- Carries the drive for a robot's tool flange through its wrist joint, from a belt pulley to a mitre gear. Up to 5,000 rpm, 1.6 N m at peak. 300 a year.
- Positions along its axis, in mm from the gears' crossing point:
  - mitre gear, bore 11 with keyway: 11 to 28, then a 1 mm shim
  - ball bearing 12 × 21 × 5: 29 to 34
  - lip seal 16 × 22 × 4: 75.6 to 79.6
  - ball bearing 12 × 24 × 6: 80 to 86
  - pulley, bore 11 with keyway: clamped from 86 to 97.5
- Gear and pulley are each held by an end washer and an M4 screw.
- Between the bearings the housing's bore is 18.
- Gear grease on one side of the seal, a dry belt on the other; the seal has to last for years.

Strength is no problem: 1.6 N m on 11 mm gives about 6 MPa. The neighbours' bores set the diameters, and wear at the seal sets the material.

So the shaft is turned from 42CrMo4. The seal's track, Ø16 × 8, is hardened and ground, with a 30° ramp over which the lip slides on. Both 12 mm journals are ground 0.01 oversize, as the inner rings turn with the shaft.

Between the bearings it is Ø14.5, a shoulder for the first inner ring that still clears the 18 mm bore. The track's end is the shoulder for the second.

The shaft is 86.1 long and ends 0.2 short of gear and pulley at either end. The journals are also 0.2 shorter than their bearings. Each end screw therefore clamps the parts at its end against their shoulder, and not the shaft. Two keys, each 8 mm long, carry the torque.

The model, in CadQuery:

```python
"""Cross shaft. z runs from its gear end, 11.2 mm from the gears' crossing point, toward the pulley."""

import math
import cadquery as cq

LEAD_IN = 0.5
SHOULDER_LEAD_IN = 0.3
PRESS = 0.02
SEAL_RAMP_ANGLE = 30
PITCH = {4: 0.7}
KEYWAY = {11: (4, 2.5, 1.8)}  # DIN 6885 by shaft: width, depth in the shaft, depth in the hub
WAVE_25_CUP, WAVE_25_HUB_TOP = 21.8, 15.2
SHAFT_BEARING = (12, 21, 5)
PULLEY_BEARING = (12, 24, 6)
CROSS_SEAL = (16, 22, 4)
TRACK_RAMP = 0.8
OUTPUT_HUB_LENGTH = 16
PULLEY_Y = 87.5
PULLEY_WIDTH = 13
PULLEY_RECESS = 3
WRIST_HALF = 27
MITRE_TOE = 11
MITRE_BACK = 29
END_GAP = 0.2
BEND_CUP_Y = WRIST_HALF + OUTPUT_HUB_LENGTH
BEND_SPLINE_Y = BEND_CUP_Y + WAVE_25_CUP
OUTER_BEARING_Y = BEND_SPLINE_Y + WAVE_25_HUB_TOP + 1
PULLEY_SEAT = OUTER_BEARING_Y + SHAFT_BEARING[2]
PULLEY_CLAMP = PULLEY_Y + PULLEY_WIDTH - PULLEY_RECESS


def tap_drill(d):
    return round(d - PITCH[d] + 0.01, 1)


def interference(bearing):
    """That of a k5 or m5 journal."""
    return min(PRESS, round(bearing[0] / 1200, 3))


def journal(bearing):
    """Inner rings turn under their load, and are tight."""
    return bearing[0] + interference(bearing)


def keyseat(shaft, length, z):
    width, depth, _ = KEYWAY[shaft]
    return (
        cq.Workplane("YZ", origin=(shaft / 2 - depth, 0, z))
        .rect(width, length)
        .extrude(depth)
        .edges("|X")
        .fillet(width / 2 - 0.001)
    )


def end_thread(d, top, way):
    depth = 8.5
    thread = cq.Workplane("XY", origin=(0, 0, top)).circle(d / 2).extrude(way * depth)
    drill = cq.Workplane("XY", origin=(0, 0, top)).circle(tap_drill(d) / 2).extrude(way * (depth + 2 * PITCH[d]))
    return thread.union(drill)


END_D, SHAFT_SHOULDER_D = 11, 14.5
SHAFT_START, KEY_LENGTH = MITRE_TOE + END_GAP, 8
PULLEY_KEY = PULLEY_SEAT + 5.5
MITRE_KEY = 20
PULLEY_BEARING_Y = PULLEY_SEAT - PULLEY_BEARING[2]
TRACK_LENGTH = 8

# levels of the steps, from the gear end
GEAR_END = MITRE_BACK - MITRE_TOE
SHOULDER = GEAR_END + SHAFT_BEARING[2] - END_GAP
TRACK = SHOULDER + PULLEY_BEARING_Y - TRACK_LENGTH - MITRE_BACK - SHAFT_BEARING[2]
TRACK_END = TRACK + TRACK_LENGTH
PULLEY_END = TRACK_END + PULLEY_BEARING[2] - END_GAP
LENGTH = PULLEY_END + PULLEY_CLAMP - PULLEY_SEAT

end_r, shoulder_r, track_r = END_D / 2, SHAFT_SHOULDER_D / 2, CROSS_SEAL[0] / 2
shaft_journal_r, pulley_journal_r = journal(SHAFT_BEARING) / 2, journal(PULLEY_BEARING) / 2
ramp_run = TRACK_RAMP / math.tan(math.radians(SEAL_RAMP_ANGLE))

profile = [
    (0, 0),
    (end_r - LEAD_IN, 0),
    (end_r, LEAD_IN),
    (end_r, GEAR_END),
    (shaft_journal_r, GEAR_END),
    (shaft_journal_r, SHOULDER),
    (shoulder_r - SHOULDER_LEAD_IN, SHOULDER),
    (shoulder_r, SHOULDER + SHOULDER_LEAD_IN),
    (shoulder_r, TRACK),
    # a step that a lip seal runs on, and climbs by a ramp
    (track_r, TRACK),
    (track_r, TRACK_END - ramp_run),
    (track_r - TRACK_RAMP, TRACK_END),
    (pulley_journal_r, TRACK_END),
    (pulley_journal_r, PULLEY_END),
    (end_r, PULLEY_END),
    (end_r, LENGTH - LEAD_IN),
    (end_r - LEAD_IN, LENGTH),
    (0, LENGTH),
]

result = (
    cq.Workplane("XZ")
    .polyline(profile)
    .close()
    .revolve(360, (0, 0), (0, 1))
    .cut(keyseat(END_D, KEY_LENGTH, MITRE_KEY - SHAFT_START))
    .cut(keyseat(END_D, KEY_LENGTH, PULLEY_KEY - SHAFT_START))
    .cut(end_thread(4, 0, 1))
    .cut(end_thread(4, LENGTH, -1))
)
```
